A hollow shaft links a belt pulley to the wave generator of a robot's roll-axis reducer, at up to 2,170 rpm and 1.84 N·m, while a slowly turning tube of 55 mm passes through it. With the wave generator's rear face as zero and counting rearward, it meets a centring recess of 68 mm, 3.5 deep, and six M3 threads on a 74 mm circle at 0, a lip seal for a 68 mm shaft at 16 to 24, a 65 × 85 × 10 ball bearing at 74 to 84, and a pulley of 65 mm bore at 84 to 106, with a 3 × 3 × 8 key whose middle lies at 89.5, under the pulley's set screw. Grease on the reducer's side must also be kept from escaping along the tube, for which a 55 × 63 × 5 seal is to be carried at the front end; the housing's bore there is 85 mm, and 300 are needed yearly.

Torque is slight; what matters is running true and sealing. The 68 mm seal's lip sees π × 0.068 × 2,170 / 60 = 7.7 m/s, so the track is induction hardened and ground. C45 takes that treatment. Turning from tube still cuts away more than half of it, but saves the core that solid bar would lose.

The 56 mm bore clears the inner tube by 0.5 mm all round. At the pulley this leaves a 4.5 mm wall, and 2.7 under the keyseat, which is 1.8 deep.

The diameters grow from the rear, so the parts slide on in turn. The pulley's seat is 0.05 mm smaller than the bearing's, so the bearing passes it freely and is pressed only at its own place, against the 68 mm shoulder. The 68 mm seal's lip must climb that shoulder too, and the 0.4 mm chamfer there is too short a ramp: the lip is 1 to 2 mm smaller when free, and would catch on the square face. A ramp that starts below 66 mm would leave the bearing less than 0.5 mm of shoulder to stand on, so the shoulder stays square. The shaft goes through the seal with a thin fitting sleeve over its two rear seats, 68 mm outside and tapered to under 66 at its rear end, which is drawn off before the bearing goes on. The sleeve is made with the first shafts and kept as a bench tool.

In front, an 80 mm flange, 4 thick, takes the six screws, and a spigot 3 mm long centres the shaft in the wave generator. A 63 mm counterbore, 5 deep, holds the inner seal.

CAD program (FreeCAD, mm):

```python
"""Input shaft of the roll axis, J4. The wave generator's rear face lies at z = 184, and rearward is -z."""

import math
import FreeCAD as App
import Part
from FreeCAD import Vector

CLEAR = {3: 3.4}  # ISO 273 medium


def ring(d, count):
    """Points evenly spaced on a bolt circle."""
    angles = [math.radians(360 * k / count) for k in range(count)]
    return [(d / 2 * math.cos(a), d / 2 * math.sin(a)) for a in angles]


def contour(start, steps, way, edge=0.4):
    """Points (diameter, z) along the outside (way 1) or the bore (way -1), with each outer corner chamfered."""
    points, z = [], start
    for k, (d, to) in enumerate(steps):
        for j, at, turn_in in ((k - 1, z, 1), (k + 1, to, -1)):
            open_end = not 0 <= j < len(steps) or (d - steps[j][0]) * way > 2 * edge
            corner = [(d - 2 * edge * way, at), (d, at + edge * turn_in)] if open_end else [(d, at)]
            points += corner[::turn_in]
        z = to
    return points


def turn(profile):
    points = [Vector(d / 2, 0, z) for d, z in profile]
    face = Part.Face(Part.makePolygon(points + points[:1]))
    return face.revolve(Vector(0, 0, 0), Vector(0, 0, 1), 360)


def keyway(shaft, width, seat, z, length=8):
    """A square key DIN 6885 A on +x of a shaft: seat is its depth in the shaft, z its middle."""
    floor = shaft / 2 - seat
    r = width / 2
    low, high = z - (length - width) / 2, z + (length - width) / 2
    a, b = Vector(floor, -r, low), Vector(floor, -r, high)
    c, d = Vector(floor, r, high), Vector(floor, r, low)
    plan = Part.Wire([
        Part.LineSegment(a, b).toShape(),
        Part.Arc(b, Vector(floor, 0, high + r), c).toShape(),
        Part.LineSegment(c, d).toShape(),
        Part.Arc(d, Vector(floor, 0, low - r), a).toShape(),
    ])
    return Part.Face(plan).extrude(Vector(width, 0, 0))


SPIGOT_PLAY, HUB_PLAY, GRIP = 0.04, 0.02, 0.01  # on the diameter: off a spigot, off the shaft in a hub, and onto a bearing's shaft
J4_WAVE_START = 184
J4_SEAL = (68, 85, 8)
J4_INNER_SEAL = (55, 63, 5)
J4_BEARING_AT = 100
J4_HUB, J4_KEY_AT = 65, 94.5
# The bearing needs a square shoulder, so the 68 seal's lip passes it on a fitting sleeve over the two rear seats
J4_SHAFT_START = 78
J4_SHAFT_OUTSIDE = [
    (J4_HUB - SPIGOT_PLAY, J4_BEARING_AT),
    (J4_HUB + GRIP, J4_BEARING_AT + 10),
    (J4_SEAL[0], 180),
    (80, J4_WAVE_START),
    (68 - HUB_PLAY, 187),  # its last step centres it in the wave generator
]
J4_SHAFT_INSIDE = [(56, 187 - J4_INNER_SEAL[2]), (J4_INNER_SEAL[1], 187)]

blank = turn(contour(J4_SHAFT_START, J4_SHAFT_OUTSIDE, 1) + contour(J4_SHAFT_START, J4_SHAFT_INSIDE, -1)[::-1])
key = keyway(J4_HUB, 3, 1.8, J4_KEY_AT)
holes = [Part.makeCylinder(CLEAR[3] / 2, 4, Vector(x, y, J4_WAVE_START - 4)) for x, y in ring(74, 6)]

result = blank.cut([key] + holes)
Part.show(result)
```
